- A hopper for finished bolts has a sliding gate of 3 mm sheet. This part crosses under the gate, holds the clamping knob and ends the gate's travel.
- Datum: middle of the gate's lower edge when shut, on its underside; x up the slope, y across, z square to the gate.
- Two steel rails, inner faces at y = ±219.3, run from x = 40 to 260 and reach down to z = −20. The part stays between them for good.
- The gate has 1.5 of play in the rails' grooves. The knob's M12 stud, 24 long, must press it up from below; a hand gives about 5 N m.
- A stop screw under the gate, 5 thick, sits at x = 27.5 and reaches z = −7. It must be caught after 200 of travel.
- The gate must slide freely over the part.
- Oily bolts; 20 a year.

The stop screw's leading side is at x = 30, so the bar's lower edge goes at x = 230 to end the travel at 200 mm. Its top lies 2 mm under the gate, which leaves 5 mm of the screw's tip to catch.

The knob sets the section. At 5 N m an M12 stud pushes with about 5/(0.2 x 0.012) = 2.1 kN. I use a 31.75 x 15.875 mm flat, 438.5 mm long, with the thread 160 mm off the middle. Taken as simply supported, it sees 130 N/mm² at the hole. With the knob in the middle that would be 277, above the 235 that S235 yields at.

The thread runs through the full 15.875 mm, more than one diameter. That leaves 8 mm of stud to cross the gap and reach the gate.

Flat bar needs only a saw cut and one tapped hole. It is welded between the rails and painted with the hopper.

CAD program (CadQuery, mm):

```python
"""Gate bar. The origin is the middle of its lower edge, on its top face: x = 230, z = -2 from the gate's datum, with the same axes."""

import cadquery as cq

TREAD = 3.04
HOPPER_W = 470

GATE_RAIL = 12.7
GATE_SPAN = HOPPER_W - 2 * (TREAD + GATE_RAIL)
GATE_BAR = (31.75, 15.875)
GATE_KNOB_Y = -160
GATE_STUD = (12, 24)

width, thick = GATE_BAR
result = (
    cq.Workplane("XY")
    .center(width / 2, 0)
    .rect(width, GATE_SPAN)
    .moveTo(0, GATE_KNOB_Y)
    .circle(GATE_STUD[0] / 2)
    .extrude(-thick)
)
```
